- Gives the hand a comfortable hold on the steel lever of a machine vise.
- The lever is a straight 13 mm round bar. Datum: its pivot. The bar ends at 168 mm with a 1 mm chamfer, and may be roughened where this part sits.
- The hand pulls sideways with up to 250 N, centred about 141 mm from the pivot.
- The part must cover the bar's end and must not turn or slide off in an oily hand.
- Keep it within 190 mm of the pivot, since the lever swings close to the machine table.
- It meets cutting oil, coolant and warm chips.
- 1,500 a year.

Bakelite, moulded straight onto the bar, stands oil and warm chips and needs no fastener. The knurl under it stops it turning or creeping off. A turned and glued handle would be a second part to fit, and oil could work into the joint.

The grip is 90 mm long and starts 96 mm from the pivot, so its middle is at 141 mm. A man's palm is about 85 mm wide and would overhang a 70 mm grip by some 7 mm at each end. The grip holds 72 mm of bar and closes over the end with 18 mm of solid material, finishing at 186 mm, inside the 190 mm allowed.

The neck is 24 mm in diameter, which leaves 5.5 mm of wall round the bar. From there the grip swells to about 29 mm toward the outer end, so an oily hand is stopped from slipping off. Bakelite shrinks by 0.5% or more as it is moulded, the steel holds it back, and it breaks at little more than that strain, so a thin wall can crack over the knurl. Round a 13 mm bar it needs about 5.5 mm; an 18 mm neck would leave only 2.5 mm. The steel takes the bending; the pressure between bar and grip is only 250 / (72 × 13) = 0.3 MPa. Large radii join the curves, and the end is rounded by 8 mm.

The part in CadQuery (millimetres):

```python
"""Grip; z runs outward along the lever from the grip's inner end, 96 mm from the pivot."""

import cadquery as cq

LEVER_D = 13
LEVER_L = 168
GRIP_FROM, GRIP_L, GRIP_NECK_D, GRIP_D = 96, 90, 24, 29  # the neck leaves 5.5 mm of Bakelite round the bar


def outline(points):
    """A face from corners (x, y), or (x, y, radius) where one is round."""
    corners = [p[:2] for p in points]
    face = cq.Sketch().polygon(corners + corners[:1])
    for x, y, r in (p for p in points if len(p) == 3):
        face = face.vertices(cq.selectors.NearestToPointSelector((x, y, 0))).fillet(r).reset()
    return face


def turned(points):
    """A solid about z from corners (radius, z)."""
    return cq.Workplane("XZ").placeSketch(outline(points)).revolve()


neck, r = GRIP_NECK_D / 2, GRIP_D / 2
grip = turned(
    [(0, 0), (neck, 0, 1.5), (neck, 10, 40), (r + 0.5, GRIP_L - 22, 150), (r - 2, GRIP_L, 8), (0, GRIP_L)]
)

# the end of the lever that sits in the grip
lever = cq.Workplane("XY").circle(LEVER_D / 2).extrude(LEVER_L - GRIP_FROM).faces(">Z").chamfer(1)

result = grip.cut(lever)
```
